- Job: hold down the rear of an underwater vehicle whose arm reaches out ahead.
- Three equal plates are stacked and together weigh at least 2.7 kg. They come off one by one when the arm is left off.
- Datum: the middle of four M4 threads in the vehicle's flat rear pads, at 58 mm to each side and 20 mm up and down.
- The stack's centre of mass lies 12 mm to the left of the datum, to offset a camera on the right.
- Room: 107 mm to each side, 45 mm up, 40 mm down, and 40 mm deep for the stack.
- Always wet, in clean or borated pool water, against anodised aluminium.
- 30 a year.

Each plate must weigh 0.9 kg in a third of 40 mm. 316 stainless does it bare: 160 x 62 x 12 mm at 8 g/cm³ is 0.94 kg with the holes out. The same plate in aluminium would weigh 0.32 kg. Three make a stack of 36 mm.

The outline is cut from 12 mm plate by laser, and the four 4.5 mm holes are drilled for M4.

The hole pattern stays on the datum while the outline is shifted 12 mm to the left. The plate therefore reaches 92 mm to the left and 68 mm to the right, within the room on both sides. All three plates are alike, so the stack keeps its offset whichever one is taken off. The corners have a 6 mm radius.

CAD program (build123d, mm):

```python
"""Ballast plate."""

from build123d import *

CLEARANCE = {2: 2.4, 3: 3.4, 4: 4.5, 5: 5.5, 6: 6.6}
END_PAD_Y = 58
BALLAST_Y = -12
BALLAST_WIDTH = 160
BALLAST_HEIGHT = 62
BALLAST_T = 12
BALLAST_SCREWS = [(side * END_PAD_Y, dz) for side in (-1, 1) for dz in (-20, 20)]


def chamfered(corners):
    """The corners of a half section as points of the XZ plane, chamfers cut."""
    spots, points = [Vector(c[0] / 2, 0, c[1]) for c in corners], []
    for k, corner in enumerate(corners):
        near = (spots[k - 1], spots[(k + 1) % len(spots)])
        points += [spots[k] + (p - spots[k]).normalized() * corner[2] for p in near] if len(corner) > 2 else [spots[k]]
    return points


def half_section(corners):
    return Face(Wire.make_polygon(chamfered(corners)))


def outline(corners, plane=Plane.XY):
    """A closed outline through (x, y) or (x, y, radius) corners."""
    with BuildSketch() as sketch:
        Polygon(*[c[:2] for c in corners], align=None)
        for x, y, radius in (c for c in corners if len(c) > 2):
            fillet(sketch.vertices().sort_by_distance((x, y, 0))[0], radius)
    face = sketch.face()
    return plane * (face if face.normal_at().Z > 0 else -face)


def rounded(x, y, length, width, radius):
    return Pos(x, y) * outline([(sx * length / 2, sy * width / 2, radius) for sx, sy in ((1, 1), (-1, 1), (-1, -1), (1, -1))])


def cut_round(corners):
    add(Solid.revolve(half_section(corners), 360, Axis.Z), mode=Mode.SUBTRACT)


def plain_hole(d, depth, above=0):
    cut_round([(0, above), (d, above), (d, -depth), (0, -depth)])


def at(z, spots, below=False):
    return [Location((x, y, z), (180 * below, 0, 0)) for x, y in spots]


with BuildPart() as plate:
    extrude(rounded(BALLAST_Y, 0, BALLAST_WIDTH, BALLAST_HEIGHT, 6), BALLAST_T)
    with Locations(at(BALLAST_T, BALLAST_SCREWS)):
        plain_hole(CLEARANCE[4], BALLAST_T)

result = plate.part
```
